A steel cable lifts the weight lever of a leg machine. This fitting joins the cable to the lever and lets it swivel as the lever rises.

- Datum: the swivel axis. The fitting turns on a fixed steel spigot, 16 mm across and 20.5 mm long, between a 24 mm shoulder and a washer.
- The cable is 5 mm over its sheath and leaves square to the axis, through its centre.
- The cable ends in a swaged steel stop, 10 mm across and 28 mm long, with a cone-shaped nose. The stop is swaged on after the cable has been threaded through the fitting.
- The stop must bear on solid metal. It also needs locking, so that it cannot back out when the cable goes slack, and nothing may press on the wires.
- Working pull: 1.6 kN, repeated at every lift.
- Indoor air and sweat. 2,000 a year.

Everything here is holes in a block, so I saw 25 × 20 mm S235 bar to 69 mm, drill it and zinc-plate it. Its 20 mm width leaves 0.5 mm of side play on the spigot, and the eye is 16.2 mm.

The cable enters at the front through a 5.5 mm hole with a countersunk mouth, so its sheath meets no sharp edge. From the back a 10.5 mm drill runs through the eye and stops 44 mm ahead of the axis. The stop is drawn in that way, and the drill's own cone makes its seat, with 10 mm of block in front. Two M8 cross-holes take set screws that press on the steel stop, never on wire.

The price is the wall behind the eye: 6.9 mm thick, with only 9.5 mm of its width left beside the bore. Taken as a short beam, 1,600 N × 20.6 mm / 8 over 75 mm³ gives about 55 MPa of 235.

The part in CadQuery (millimetres):

```python
"""Cable end. Threaded on the cable before the stops are swaged."""

from math import radians, tan
import cadquery as cq

CABLE_D = 5
CABLE_HOLE = CABLE_D + 0.5
SWAGE_L = 28
SWAGE_HOLE = 10.5
SWAGE_LOCKS = (8, 22)
END_W, END_H, END_BEHIND, END_SEAT, END_AHEAD, END_MOUTH = 20, 25, 15, 44, 54, 8
SWIVEL_EYE = 16.2

DRILL_POINT = tan(radians(31)) / 2  # rise of a twist drill's cone, for each mm of diameter


def swage_seat():
    """The stop's bore, along -x from its conical seat, with two M8 holes toward -y for the screws that lock the stop."""
    bore = (
        cq.Workplane("XY")
        .polyline([
            (END_SEAT + SWAGE_HOLE * DRILL_POINT, 0),
            (END_SEAT, SWAGE_HOLE / 2),
            (END_SEAT - 3 * SWAGE_L, SWAGE_HOLE / 2),
            (END_SEAT - 3 * SWAGE_L, 0),
        ])
        .close()
        .revolve(360, (0, 0, 0), (1, 0, 0))
    )
    locks = (
        cq.Workplane("XZ")
        .pushPoints([(END_SEAT - z, 0) for z in SWAGE_LOCKS])
        .circle(4)
        .extrude(END_H)
    )
    return bore.union(locks)


result = (
    cq.Workplane("XY")
    .box(END_BEHIND + END_AHEAD, END_H, END_W, centered=(False, True, True))
    .translate((-END_BEHIND, 0, 0))
    .cut(cq.Workplane("XY").circle(SWIVEL_EYE / 2).extrude(END_W, both=True))
    .faces(">X")
    .workplane(origin=(0, 0, 0))
    .cskHole(CABLE_HOLE, END_MOUTH, 90)
    .cut(swage_seat())
)
```
